On the rear end of a servo motor's winding, one part must cover the wires that link the coils, carry two connector sockets and hold a temperature sensor against a coil. Heights count rearward from the rim of the end cap below, which is a nine-sided wall 21.4 mm from the axis to its flats, with a corner at 70 degrees. The coils end at -1.1 mm, and their links fill the space up to 4 mm, at radii of 16.6 to 20.4 mm. The sockets measure 5 x 12 mm (phases, at 90 degrees) and 5 x 9 mm (sensor, at 330 degrees), both centred 18 mm out. The sensor, 2.4 x 6 mm, sits 18.6 mm out at 23 degrees, and solid insulation must part it from the 600 V winding. A 28.2 mm rotor turns inside, a 46.3 mm bore lies outside, and the winding reaches 155 °C. Yearly need: 20,000.

The part is a trough turned upside down over the links: 5 mm deep inside, with 1.1 mm walls and a 1.4 mm deck. It is 29.3 mm in the bore and 45.4 mm outside, which clears the rotor and the bore round it. Glass-filled PPS takes the heat and the resin, and moulding forms all the seats at once.

The sensor decides the rest. It stands in a well that opens only at the deck. The well's floor and wall are 0.9 mm of solid plastic, and the floor rests on the coil's end, so heat gets in but no gap leads to the wire. A dam across the trough surrounds the well and keeps the links away from it.

The sockets stand in seats 0.4 mm deep. Only the phase socket's seat is open below, for its three leads; the sensor's seat is closed.

Three pegs, 1.6 mm across, stand in corners of the end cap's wall and fix the angle until the resin sets. They bulge about 0.1 mm out of the ring's outside, so they run right up to the deck's top, at 6.4 mm. If they ended just inside the deck, at 5.1 mm, each would leave a 0.09 mm ledge below the deck's edge, an undercut in the mould. At full height they still clear the bore outside by over 0.3 mm.

CAD program (FreeCAD, mm):

```python
"""Terminal ring. Covers the coils' links, carries both sockets, and holds the sensor on a coil's end."""

from math import cos, radians, sin, tan
import FreeCAD as App
import Part
from FreeCAD import Vector

DRAFT_OUT = 1
SHEET_T, SHEETS, STACK_Z = 0.5, 110, 35
STACK = SHEETS * SHEET_T
SLOTS, FIRST_TOOTH = 9, 50
YOKE_FACE = 21.2
PEGS = 3
CAP_T = 3
CAP_H = 7.5
CAP_PLAY = 0.1
COIL_END = 3.4
TROUGH_BORE, TROUGH_D, TROUGH_WALL, TROUGH_H, DECK_T = 29.3, 45.4, 1.1, 5, 1.4
TROUGH_PEG_D, TROUGH_PEG_H, SOCKET_SUNK = 1.6, 1, 0.4
SENSOR_D = 2.4
SENSOR_R = 18.6
SENSOR_ANGLE = 23
WELL_WALL = 0.9
WELL_PLAY = 0.1
PHASE_LINK, SENSOR_LINK, LINK_R, WAY_PITCH = (3, 90), (2, 330), 18, 3
SOCKET_W = 5
SOCKET_WALL = 0.9
LINK_PLAY = 0.05
STACK_END = STACK_Z + STACK
COIL_TOP = STACK_END + CAP_T + COIL_END
TROUGH_Z = STACK_END + CAP_H
SLOT_PITCH = 360 / SLOTS
Z_AXIS = Vector(0, 0, 1)


def polar(r, angle):
    return r * cos(radians(angle)), r * sin(radians(angle))


def lean(length, angle):
    """How far a drafted face moves over a length."""
    return length * tan(radians(angle))


def drafted(point, radius, start, end, angle):
    """A round pin from z = start up to end; its side leans in by the angle, or out if that is negative."""
    height = end - start
    return Part.makeCone(radius, radius - lean(height, angle), height, Vector(*point, start))


def link_block(link, z, depth, less=0.0):
    """A connector's section, so far inside its socket's outside, from z down; its ways lie across the radius."""
    width, length = SOCKET_W - 2 * less, (link[0] + 1) * WAY_PITCH - 2 * less
    block = Part.makeBox(width, length, depth, Vector(LINK_R - width / 2, -length / 2, z - depth))
    block = block.makeFillet(0.3, [e for e in block.Edges if e.BoundBox.ZLength > depth / 2])
    return block.rotated(Vector(), Z_AXIS, link[1])


SENSOR_POINT, WELL_Z = polar(SENSOR_R, SENSOR_ANGLE), COIL_TOP - TROUGH_Z

inner, outer, top, fall = TROUGH_BORE / 2, TROUGH_D / 2, TROUGH_H + DECK_T, lean(TROUGH_H, DRAFT_OUT)
section = [(inner, top), (inner + fall, 0), (inner + TROUGH_WALL - fall, 0), (inner + TROUGH_WALL, TROUGH_H),
           (outer - TROUGH_WALL, TROUGH_H), (outer - TROUGH_WALL + fall, 0), (outer - fall, 0), (outer, top)]
outline = Part.makePolygon([Vector(r, 0, z) for r, z in section + section[:1]])
ring = Part.Face(outline).revolve(Vector(), Z_AXIS, 360)
# round the trough's two corners under the deck
ring = ring.makeFillet(0.3, [e for e in ring.Edges
                             if isinstance(e.Curve, Part.Circle) and abs(e.CenterOfMass.z - TROUGH_H) < 1e-4])

# three pegs stand in the corners of the end cap's wall; they run up to the deck's top, as a ledge below it would catch in the mould
peg_r = (YOKE_FACE + 2 * CAP_PLAY - TROUGH_PEG_D / 2) / cos(radians(SLOT_PITCH / 2))
pegs = [drafted(polar(peg_r, FIRST_TOOTH + SLOT_PITCH / 2 + i * 360 / PEGS), TROUGH_PEG_D / 2,
                -TROUGH_PEG_H, top, -DRAFT_OUT / 2) for i in range(PEGS)]

# the well, in a dam across the trough
bore = SENSOR_D / 2 + WELL_PLAY
dam_x, dam_h = inner + TROUGH_WALL / 2, TROUGH_H + 0.1
low = bore + WELL_WALL + WELL_PLAY
high = low + lean(dam_h, DRAFT_OUT)
dam = Part.Face(Part.makePolygon([Vector(dam_x, -low, 0), Vector(dam_x, low, 0), Vector(dam_x, high, dam_h),
                                  Vector(dam_x, -high, dam_h), Vector(dam_x, -low, 0)]))
dam = dam.extrude(Vector(outer - inner - TROUGH_WALL, 0, 0)).rotated(Vector(), Z_AXIS, SENSOR_ANGLE)
well = drafted(SENSOR_POINT, bore + WELL_WALL, WELL_Z, 0, -DRAFT_OUT)
ring = ring.multiFuse(pegs + [dam, well]).removeSplitter()
ring = ring.cut(drafted(SENSOR_POINT, bore, WELL_Z + WELL_WALL, top, -DRAFT_OUT))

for link in (PHASE_LINK, SENSOR_LINK):
    ring = ring.cut(link_block(link, top, SOCKET_SUNK, -LINK_PLAY))
# only the phase leads pass the deck
ring = ring.cut(link_block(PHASE_LINK, top, DECK_T, SOCKET_WALL))

result = ring.removeSplitter()
Part.show(result)
```
